A servo sits inside the right tail panel of a drone, behind an opening in the inner skin. Design the lid.

Datum: the root end of the rudder's hinge line, on the panel's middle plane; x along the hinge, y aft, z outward through the opening, mm. The opening runs from x 0 to 49 and y −63 to −12.5, with 3 mm corners. The skin's outer face is at z 10.0 at the front edge and 7.6 at the rear, gently curved. Four posts with pilot holes for 2.2 mm tapping screws, 6.5 long, end at z −1; they stand at x 6 and 45, y −58 and −18.

The servo fills x 6 to 36, y −52 to −22, up to z 5. Its arm, 5.5 wide, turns about y −45 between x 1 and 3. It comes out through the skin and swings 25° each way. From its tip a push rod runs aft to the rudder's horn at y 0, along x 5.5 and z 18; an M2 screw holds it to the arm.

Air load is under 1 N. The lid must sit flush and come off for servo changes. 100 a year.

Flush means that the lid has to repeat the panel's curve, so I print it in PA12 powder and paint it with the tail.

It is 48 × 49.5 mm, which leaves 0.5 mm all round in the opening. With less than 1 N on it, a 1 mm wall is enough, and it clears the servo everywhere.

Four posts of 6.6 mm run down beside the servo to those in the panel. They set the lid's height, so it doesn't depend on the thin skin round it. The screw heads sink into 4.7 mm bores and leave 2 mm of plastic beneath them. The 6.5 mm screws then reach 4.5 mm into the panel's posts.

For the arm there is a notch in the root edge, 18 mm long. At the skin the arm reaches 9.5 × tan 25° + 3 = 7.5 mm to either side, against 9 in the notch. The push rod crosses the lid and covers the screw at x 6, y −18. For a servo change, undo the rod at the arm first and swing it clear; then the lid lifts off over the bare arm.

CAD program (CadQuery, mm):

```python
"""Right tail servo cover, from the brief's datum, but with z the other way: here it points into the panel, so the lid's outer face is at negative z."""

import math
import cadquery as cq

SHUT = 0.3  # the gap round this lid is 0.2 wider
THICKNESS = 0.12
TE_HALF = 0.6
TAIL_LE = 686
TAIL_CHORD = 164
TAIL_PANEL = 390
PRINT_WALL = 1
FLAP_CHORD = 50
FLAP_CAP = 3
RUDDER_L = 360
BAY_FRONT = -62
BAY_BACK = -13
BAY_FLOOR = 1
SERVO_Y = -45
SERVO = (10, 30, 30)
COVER_POSTS = [(x, y) for x in (6, 45) for y in (-58, -18)]
WINDOW = (49, 50.5, 3)  # opening for the servo cover, and its corner radius


def naca(t):
    """Height of the four-digit section, 1 at its thickest, at the chord fraction t squared."""
    return 10 * (0.2969 * t - 0.126 * t ** 2 - 0.3516 * t ** 4 + 0.2843 * t ** 6 - 0.1036 * t ** 8)


def foil_point(t, inset):
    """(y, height) on the tail section, moved in by inset square to the surface."""
    def outside(t):
        return TAIL_LE + TAIL_CHORD * t * t, TAIL_CHORD * THICKNESS / 2 * naca(t) + TE_HALF * t * t
    (y, z), (y0, z0), (y1, z1) = outside(t), outside(t - 1e-4), outside(t + 1e-4)
    ny, nz = (v / math.hypot(y1 - y0, z1 - z0) for v in (z1 - z0, y0 - y1))
    return y + ny * inset, z + nz * inset


def crossing(f, a, b):
    """Where f changes from negative at a to positive at b."""
    for _ in range(40):
        a, b = (a, (a + b) / 2) if f((a + b) / 2) > 0 else ((a + b) / 2, b)
    return b


def foil_side(inset=0):
    """Thirteen points from the leading edge aft, on the lower side."""
    start = crossing(lambda t: foil_point(t, inset)[1], 0, 0.5) if inset else 0
    points = [foil_point(start + (1 - start) * k / 12, inset) for k in range(13)]
    return [(y, -z if k else 0) for k, (y, z) in enumerate(points)]


def slab(x0, x1, y0, y1, z0, z1):
    return cq.Workplane("XY", origin=(x0, y0, z0)).box(x1 - x0, y1 - y0, z1 - z0, centered=False)


def tail_half(inset, past):
    """The lower half of the tail panel about the hinge line, with a skirt past the chord plane."""
    points = foil_side(inset)
    root = ((RUDDER_L - TAIL_PANEL) / 2, -(TAIL_LE + TAIL_CHORD - FLAP_CHORD), 0)
    return (
        cq.Workplane("YZ", origin=root)
        .moveTo(*points[0])
        .spline(points, parameters=list(range(len(points))))
        .lineTo(points[-1][0], past)
        .lineTo(points[0][0], past)
        .close()
        .extrude(TAIL_PANEL)
    )


def servo_window(less=0):
    """The window's outline, drawn in by less, as a block below the chord plane."""
    return (
        cq.Workplane("XY", origin=(WINDOW[0] / 2, (BAY_FRONT + BAY_BACK) / 2 - 0.25, 0))
        .rect(WINDOW[0] - 2 * less, WINDOW[1] - 2 * less)
        .extrude(-20)
        .edges("|Z")
        .fillet(WINDOW[2] - less)
    )


def post_rods(d, z0, z1):
    return cq.Workplane("XY", origin=(0, 0, z0)).pushPoints(COVER_POSTS).circle(d / 2).extrude(z1 - z0)


def servo_cover(outside, inside):
    """A flush lid on four posts; outside and inside are the panel's lower half and its room, about the hinge line."""
    return (
        servo_window(SHUT + 0.2)
        .cut(inside)
        .cut(slab(-10, 60, -70, 0, -SERVO[0] / 2 - 0.5, 5))
        .union(post_rods(6.6, BAY_FLOOR - 20, BAY_FLOOR))
        .intersect(outside)
        .cut(slab(-1, FLAP_CAP + 0.8, SERVO_Y - 9, SERVO_Y + 9, -20, 0))
        .cut(post_rods(2.4, -20, 5))
        .cut(post_rods(4.7, -20, BAY_FLOOR - 2))
    )


result = servo_cover(tail_half(0, 8), tail_half(PRINT_WALL, 8))
```
